Needed: 1,200 a year, two per linear stage, closing its ends with a flat outer face. Take x inward from that face, y from the middle, z from the underside.

The body's end is at x 10, 140 wide, with M5 threads at y ±50, z 6 and y ±64, z 32. A cover starts at x 2.2: 115 wide, underside z 70, top z 73, with M4 screws at x 6, y ±26. Its ribs, y 43.5 to 48.5 each side, hang to z 55.

At one end, two buffers with M4 x 6 studs sit at x 10, y ±33, z 53.5, each pushing outward with 1.9 kN. There a shaft support, 28 wide, reaches x 6 between z 9 and 52. The 10 mm shaft, at z 38, reaches x 4.5. Four 8.5 mm screw heads on a 38 mm circle around it come to x 9. At the other end a motor stops at x 13.

One design for both ends halves the variants, so every plate carries the features of the busier end. It is milled on both sides from 6061-T6 plate and anodised; there is too much pocketing for a plain sawn blank.

The plate is 10 mm thick. A 2 mm lip hides the cover's end, and the cover rests on a seat at z 70. Counterbores 5.5 mm deep sink the M5 heads below the outer face.

A niche 42 x 50 mm and 5 mm deep clears the shaft support by 1 mm and takes the screw heads. An 18 mm pocket goes 7.5 mm deep for the shaft's end and leaves a 2.5 mm floor.

The niche is the weak section. Between the upper screws, 1.9 kN x 31 mm gives 59 N m; over about 450 mm³ that is 130 MPa, roughly half the alloy's yield.

The part in CadQuery (millimetres):

```python
"""End plate. Outer face on x = 0. One plate serves both ends."""

import cadquery as cq

WIDTH = 140
HEIGHT = 73
PLATE_T = 10
AXIS_Z = 38  # screw and motor axis
PITCH = {3: 0.5, 4: 0.7, 5: 0.8, 6: 1}
CLEAR = {3: 3.4, 4: 4.5, 5: 5.5, 6: 6.6}
CBORE = {4: 7.5, 5: 9.5, 6: 11}
CBORE_DEEP = {4: 4.4, 5: 5.5}
BUFFER_Y, BUFFER_Z = 33, 53.5
BUFFER_TAP = 7.1
PORTS = [(50, 6), (64, 32)]  # y, z of the end plate screws
POCKET_R = 8.5
COVER_W, COVER_FLAT, COVER_T = 115, 68, 3
COVER_EDGE_Z = 69
GROOVE_PITCH = 6.5
COVER_SCREW_X, COVER_SCREW_Y = 6, 4 * GROOVE_PITCH
COVER_TAP = 8
COVER_SEAT = HEIGHT - COVER_T
LIP_T, LIP_RISE = 2, 0.5
PLATE_SIDE_Z, PLATE_CORNER_R = 62, 8
REBATE_Y, REBATE_Z, REBATE_R = COVER_W / 2 + 0.5, 53.5, 3
REBATE_SEAT_Y, REBATE_FOOT_Y, REBATE_KNEE_Z = 32, 42, 64
NICHE_W, NICHE_H, NICHE_Z, NICHE_DEEP = 42, 50, 32.5, 5  # room for the idle support's eye and the flange screws' heads
TAIL_POCKET_D, TAIL_POCKET_DEEP = 18, 7.5  # room for the ball screw's end
SIDES = (-1, 1)
PORT_YZ = [(s * y, z) for y, z in PORTS for s in SIDES]
BUFFER_YZ = [(s * BUFFER_Y, BUFFER_Z) for s in SIDES]


def drill_depth(d, deep):
    """Depth of the tap drill's full diameter under a blind thread."""
    return deep + 2 * PITCH[d]


def tapped(places, d, deep):
    """A blind metric thread down from each current location, with its tap drill's hole."""
    return places.cboreHole(d - PITCH[d], d, deep, drill_depth(d, deep))


def counterbored(places, d, through):
    """Clearance hole and counterbore for a socket cap screw."""
    return places.cboreHole(CLEAR[d], CBORE[d], CBORE_DEEP[d], through)


def mirrored(half):
    """A whole outline from its half at y > 0."""
    return half + [(-y, z) for y, z in reversed(half)]


def plate_blank():
    half = [(WIDTH / 2, 0), (WIDTH / 2, PLATE_SIDE_Z), (REBATE_Y, COVER_EDGE_Z + LIP_RISE), (COVER_FLAT / 2, HEIGHT + LIP_RISE)]
    return (
        cq.Workplane("YZ")
        .polyline(mirrored(half))
        .close()
        .extrude(PLATE_T)
        .edges("|X and (not <Z)")
        .fillet(PLATE_CORNER_R)
        .edges("|X and <Z")
        .fillet(1)
    )


def plate_rebate():
    """The room for the cover's end, behind the lip."""
    half = [(REBATE_SEAT_Y, COVER_SEAT), (REBATE_FOOT_Y, REBATE_KNEE_Z), (REBATE_FOOT_Y, REBATE_Z), (REBATE_Y, REBATE_Z), (REBATE_Y, HEIGHT + 14)]
    return (
        cq.Workplane("YZ", origin=(LIP_T, 0, 0))
        .polyline(mirrored(half))
        .close()
        .extrude(PLATE_T)
        .edges("|X and <Z")
        .fillet(REBATE_R)
    )


outer_face = cq.Workplane("ZY")
inner_face = cq.Workplane("YZ", origin=(PLATE_T, 0, 0))
cover_seat = cq.Workplane("XY", origin=(0, 0, COVER_SEAT))

niche = (
    cq.Workplane("YZ", origin=(PLATE_T, 0, NICHE_Z))
    .rect(NICHE_W, NICHE_H)
    .extrude(-NICHE_DEEP)
    .edges("|X")
    .fillet(POCKET_R)
)

plate = plate_blank().cut(plate_rebate())
plate = counterbored(plate.copyWorkplane(outer_face).pushPoints([(z, y) for y, z in PORT_YZ]), 5, PLATE_T)
plate = tapped(plate.copyWorkplane(inner_face).pushPoints(BUFFER_YZ), 4, BUFFER_TAP)
plate = plate.cut(niche)
plate = plate.copyWorkplane(inner_face).pushPoints([(0, AXIS_Z)]).hole(TAIL_POCKET_D, TAIL_POCKET_DEEP)
plate = tapped(
    plate.copyWorkplane(cover_seat).pushPoints([(COVER_SCREW_X, s * COVER_SCREW_Y) for s in SIDES]),
    4,
    COVER_TAP,
)

result = plate
```
